A servo motor's shaft, 6,000 a year. Stations run rearward from the mounting face.

- Customer's end: 35 h6, from -65, with a 10 x 8 x 50 key centred at -35 and an M8 thread in the end. The customer's hub must clear the motor's pilot, whose face is at -3.2.
- Lip seal for 40 mm, from -2.7 to 4.3.
- Front ball bearing, bore 40, from 7 to 30; it takes thrust both ways.
- Rotor core, bore 45, from 50 to 170, in four parts shrunk on over a 10 x 8 x 110 key, with a 5 mm balance ring at each end.
- Rear ball bearing, bore 30, from 178 to 197.
- Encoder hub: taper 9 mm, 1:10, from 210 to 221, drawn on by an M4 screw.
- Loads: 67 N m peak, 1,470 N radial at -35, 490 N axial either way. The bearings' centres are at 18.5 and 187.5.

Strength is easy here: bending peaks at the front bearing with 1,470 × 53.5 = 78.6 N m, or 12.5 MPa on 40 mm. C45 is ample, and its seal track can be induction hardened.

The steps follow from the order of assembly. A collar of 52 from 30 to 45 is the stop for both sides: the front bearing comes on from the front, the core from behind. The seal track is 39.96, so the bearing slides over it to its 40.01 seat. The core's seat is 45.07, which gives the shrink fit, with a 2 mm lead-in.

A circlip groove beside each bearing holds its inner ring. The front shoulder stands at -4.2, so a hub against it clears the pilot by 1. The bar is turned, the keyways are milled 0.02 tight for their keys, and the seats are ground. Undercuts at three shoulders let the wheel run out.

The model, in OpenSCAD:

```openscad
// Shaft.

$fn = 96;
eps = 0.01;

LEAD_IN = 0.5;
TAP_DRILL = [[4, 3.3], [8, 6.8]];
PITCH = [[4, 0.7], [8, 1.25]];
DRILL_POINT = 140;
FLANGE_T = 18;
PILOT_H = 3.2;
HOUSING_L = 170;
UNDERCUT_W = 2;
UNDERCUT_DEPTH = 0.3;
REAR_T = 14;
COVER_SEAT_H = 1;
ENCODER_SEAT_H = 2;
FRONT_BEARING = [40, 90, 23, 15, 8];
REAR_BEARING = [30, 72, 19, 12, 8];
FRONT_BEARING_AT = 7;
REAR_BEARING_AT = 178;
FRONT_CLIP = [37.5, 1.75, 4.4, 6];
REAR_CLIP = [28.6, 1.5, 3.5, 5];
CLIP_PLAY = 0.1;
SHAFT_D = 34.99;
SHAFT_OUT = 65;
SHOULDER_AT = -PILOT_H - 1;
SHOULDER_R = 0.6;
SHOULDER_EDGE = 0.3;
END_TAP = 20;
KEY_W = 10;
KEY_H = 8;
KEY_L = 50;
KEY_DEPTH = 5;
KEY_AT = -35;
KEY_PRESS = 0.02;  // both keyways are P9, the tight seat of DIN 6885
CORE_KEY_L = 110;
TRACK_D = 39.96;
K5 = 0.01;
COLLAR_D = 52;
CORE_SEAT_D = 45;
CORE_PRESS = 0.07;
CORE_LEAD_IN = 2;
ABUTMENT_D = 38;
CLIP_LAND = 2.4;
NECK_D = 14;
TAPER_D = 9;  // encoder taper 9, 1:10
TAPER_L = 11;
TAPER = 0.1;
TAPER_TAP = 10;
CORE_L = 120;
CORE_AT = 110;
RING_T = 5;
ENCODER_GAP = 5;
COUNTERSINK = 0.4;
COUNTERSINK_ANGLE = 60;

REAR_AT = FLANGE_T + HOUSING_L;
COVER_AT = REAR_AT + REAR_T + COVER_SEAT_H;
ENCODER_AT = COVER_AT + ENCODER_SEAT_H + ENCODER_GAP;
CORE_FROM = CORE_AT - CORE_L / 2;
CORE_TO = CORE_AT + CORE_L / 2;
FRONT_BEARING_END = FRONT_BEARING_AT + FRONT_BEARING[2];
REAR_CLIP_AT = REAR_BEARING_AT + REAR_BEARING[2];
REAR_CLIP_END = REAR_CLIP_AT + REAR_CLIP[1] + CLIP_PLAY;
SHAFT_END = ENCODER_AT + TAPER_L;
COLLAR_END = CORE_FROM - RING_T;
SEAT_END = CORE_TO + RING_T + CORE_LEAD_IN;

// Each diameter, with the stations between which it runs, from the drive end.
shaft_steps = [
    [SHAFT_D, -SHAFT_OUT, SHOULDER_AT],
    [TRACK_D, SHOULDER_AT, FRONT_BEARING_AT],
    [FRONT_BEARING[0] + K5, FRONT_BEARING_AT, FRONT_BEARING_END],
    [COLLAR_D, FRONT_BEARING_END, COLLAR_END],
    [CORE_SEAT_D + CORE_PRESS, COLLAR_END, SEAT_END],
    [ABUTMENT_D, SEAT_END, REAR_BEARING_AT],
    [REAR_BEARING[0] + K5, REAR_BEARING_AT, REAR_CLIP_END + CLIP_LAND],
    [NECK_D, REAR_CLIP_END + CLIP_LAND, ENCODER_AT - 1],
];

// Diameter, from and to: two circlip grooves, and the grinding wheel's undercuts.
shaft_grooves = [
    [FRONT_CLIP[0], FRONT_BEARING_AT - FRONT_CLIP[1] - CLIP_PLAY, FRONT_BEARING_AT],
    [shaft_steps[2][0] - 2 * UNDERCUT_DEPTH, FRONT_BEARING_END - UNDERCUT_W, FRONT_BEARING_END],
    [shaft_steps[4][0] - 2 * UNDERCUT_DEPTH, COLLAR_END, COLLAR_END + UNDERCUT_W],
    [shaft_steps[6][0] - 2 * UNDERCUT_DEPTH, REAR_BEARING_AT, REAR_BEARING_AT + UNDERCUT_W],
    [REAR_CLIP[0], REAR_CLIP_AT, REAR_CLIP_END],
];

// Width, floor, from and to of the drive's keyway and of the core's.
keyways = [
    for (k = [[SHAFT_D, KEY_AT, KEY_L], [CORE_SEAT_D, CORE_AT, CORE_KEY_L]])
        [KEY_W - KEY_PRESS, k[0] / 2 - KEY_DEPTH, k[1] - k[2] / 2, k[1] + k[2] / 2]
];

function lean(height, angle) = height * tan(angle);

function drilled_depth(size, tapped) = tapped + 2 * lookup(size, PITCH);

// The hollow fillet where the drive end meets the shoulder.
function shoulder_fillet() = [
    for (i = [0:12])
        let (a = 180 - i * 90 / 12)
        [SHAFT_D / 2 + SHOULDER_R * (1 + cos(a)), SHOULDER_AT - SHOULDER_R * (1 - sin(a))]
];

// The shaft's outline in radius and station, with a chamfer on each step's free end.
function shaft_path() = concat(
    [
        for (k = [0:len(shaft_steps) - 1])
            let (
                r = shaft_steps[k][0] / 2,
                from = shaft_steps[k][1],
                to = shaft_steps[k][2],
                edge = k == 1 ? SHOULDER_EDGE : LEAD_IN,
                lead = k == 4 ? CORE_LEAD_IN : LEAD_IN
            )
            each concat(
                k == 0 || k == 1 || k == 3 ? [[r - edge, from], [r, from + edge]] : [[r, from]],
                k == 0 ? shoulder_fillet()
                : k >= 3 ? [[r, to - lead], [r - LEAD_IN, to]]
                : [[r, to]]
            )
    ],
    [
        [(TAPER_D + TAPER) / 2, ENCODER_AT - 1],
        [(TAPER_D - TAPER * TAPER_L) / 2, SHAFT_END]
    ]
);

// The half section of a plain ring, by its diameters.
module band(inside, outside, from, to) {
    polygon([[inside / 2, from], [outside / 2, from], [outside / 2, to], [inside / 2, to]]);
}

// A blind metric hole along -Z: the countersink, the thread, then the tap drill and its point.
module tapped_hole(size, depth) {
    r = lookup(size, TAP_DRILL) / 2;
    floor_z = -drilled_depth(size, depth);
    rotate_extrude()
        polygon([
            [0, eps],
            [size / 2 + COUNTERSINK + lean(eps, COUNTERSINK_ANGLE / 2), eps],
            [size / 2, -lean(COUNTERSINK, 90 - COUNTERSINK_ANGLE / 2)],
            [size / 2, -depth],
            [r, -depth],
            [r, floor_z],
            [0, floor_z - lean(r, 90 - DRILL_POINT / 2)]
        ]);
}

module keyway(width, floor_x, from, to) {
    hull()
        for (z = [from + width / 2, to - width / 2])
            translate([floor_x, 0, z])
                rotate([0, 90, 0])
                    cylinder(d = width, h = KEY_H);
}

module shaft() {
    difference() {
        rotate_extrude()
            difference() {
                polygon(concat([[0, -SHAFT_OUT]], shaft_path(), [[0, SHAFT_END]]));
                for (g = shaft_grooves)
                    band(g[0], COLLAR_D + 2 * eps, g[1], g[2]);
            }

        for (k = keyways)
            keyway(k[0], k[1], k[2], k[3]);

        translate([0, 0, -SHAFT_OUT])
            rotate([180, 0, 0])
                tapped_hole(8, END_TAP);
        translate([0, 0, SHAFT_END])
            tapped_hole(4, TAPER_TAP);
    }
}

shaft();
```
